This wheel turns a hollow shaft in a robot's wrist. It is driven by an 18-tooth pinion of module 2 on an axis 81 mm away, at a ratio of 3.5:1. Take the front face of the support bearing as zero. The bearing, 40 × 62 × 12, lies behind it and has 0.015 to 0.033 mm of clearance before fitting. The pinion's teeth lie from 5 to 25 mm ahead, a circlip on the shaft stops the wheel at 24, and another wheel begins at 30. The shaft is 30.015 mm across with an 8 mm wide key that stands 2 mm proud. Torque reaches 35 N·m and speed 1,900 rpm, in oil, inside a 134 mm bore. 1,000 a year.

At 3.5:1 the wheel has 63 teeth and a tip circle of 130, which leaves 2 mm all round in the bore. The teeth are 18 wide, from 6 to 24, inside the pinion's width and up against the circlip. They carry only about 560 N, but they run against a hard pinion, so the wheel is 16MnCr5, hobbed and case-hardened.

The hub is the delicate part. It passes between shaft and bearing, and over the keyway its wall is only 2.7 mm, and 2.2 at the keyway's corners. A tight fit on the shaft would swell it and use up the bearing's clearance. Both fits are therefore light: the bore is ground to 30.000, 0.015 tight, and the bearing seat to 40.010.

A 46 mm shoulder between seat and teeth stops the bearing's inner ring. The keyway runs right through, so it can be broached.

The part in CadQuery (millimetres):

```python
"""A5 wheel."""

import math
import cadquery as cq

KEY = (8, 5, 3)  # DIN 6885: width, height, seat depth; the hollow 30 takes a low key
TIGHT = 0.02
BACKLASH = 0.1
WRIST_MODULE = 2
A4_WHEEL = 63
WHEEL_D = WRIST_MODULE * (A4_WHEEL + 2)
A5_TEETH = (6, 24)
START = -12
HUB_D = 40 + TIGHT / 2  # both fits are light, as the thin hub passes them on to its bearing
SHOULDER_D = 46
BORE_D = 30
EDGE = 0.5


def polar(radius, angle):
    return radius * math.cos(angle), radius * math.sin(angle)


def tooth_half_angle(module, teeth, radius, backlash):
    """Of a 20 degree involute tooth."""
    pitch = module * teeth / 2
    roll = [math.acos(min(pitch * math.cos(math.radians(20)) / r, 1)) for r in (pitch, radius)]
    return (math.pi * module / 2 - backlash) / (2 * pitch) + math.tan(roll[0]) - roll[0] - math.tan(roll[1]) + roll[1]


def tooth_outline(sketch, module, teeth, backlash):
    """With a tooth on +x."""
    pitch = module * teeth / 2
    root, tip = pitch - 1.25 * module, pitch + 1.1 * module
    radii = [root + (tip - root) * k / 4 for k in range(5)]
    halves = [tooth_half_angle(module, teeth, r, backlash) for r in radii]
    sketch = sketch.moveTo(*polar(root, -halves[0]))
    for middle in (2 * math.pi * k / teeth for k in range(teeth)):
        rise = [polar(r, middle - h) for r, h in zip(radii, halves)]
        fall = [polar(r, middle + h) for r, h in zip(radii, halves)][::-1]
        sketch = (
            sketch.spline(rise[1:], includeCurrent=True)
            .lineTo(*fall[0])
            .spline(fall[1:], includeCurrent=True)
            .threePointArc(
                polar(root, middle + math.pi / teeth),
                polar(root, middle + 2 * math.pi / teeth - halves[0]),
            )
        )
    return sketch.close()


def tooth_gaps(module, teeth, start, end):
    """What a hob takes from a blank."""
    blank = cq.Workplane("XY", origin=(0, 0, start)).circle(module * (teeth / 2 + 2.1))
    return tooth_outline(blank, module, teeth, BACKLASH).extrude(end - start)


low, high = A5_TEETH
blank = (
    cq.Workplane("XZ")
    .polyline([
        (HUB_D / 2 - EDGE, START),
        (HUB_D / 2, START + EDGE),
        (HUB_D / 2, 0),
        (SHOULDER_D / 2 - EDGE, 0),
        (SHOULDER_D / 2, EDGE),
        (SHOULDER_D / 2, low),
        (WHEEL_D / 2 - EDGE, low),
        (WHEEL_D / 2, low + EDGE),
        (WHEEL_D / 2, high - EDGE),
        (WHEEL_D / 2 - EDGE, high),
        (BORE_D / 2 + EDGE, high),
        (BORE_D / 2, high - EDGE),
        (BORE_D / 2, START + EDGE),
        (BORE_D / 2 + EDGE, START),
    ])
    .close()
    .revolve(360, (0, 0), (0, 1))
)

keyway_top = BORE_D / 2 + KEY[1] - KEY[2] + 0.3
keyway = cq.Workplane("XY", origin=(0, 0, START)).box(
    keyway_top, KEY[0], high - START, centered=(False, True, False)
)

result = blank.cut(keyway).cut(tooth_gaps(WRIST_MODULE, A4_WHEEL, low, high))
```
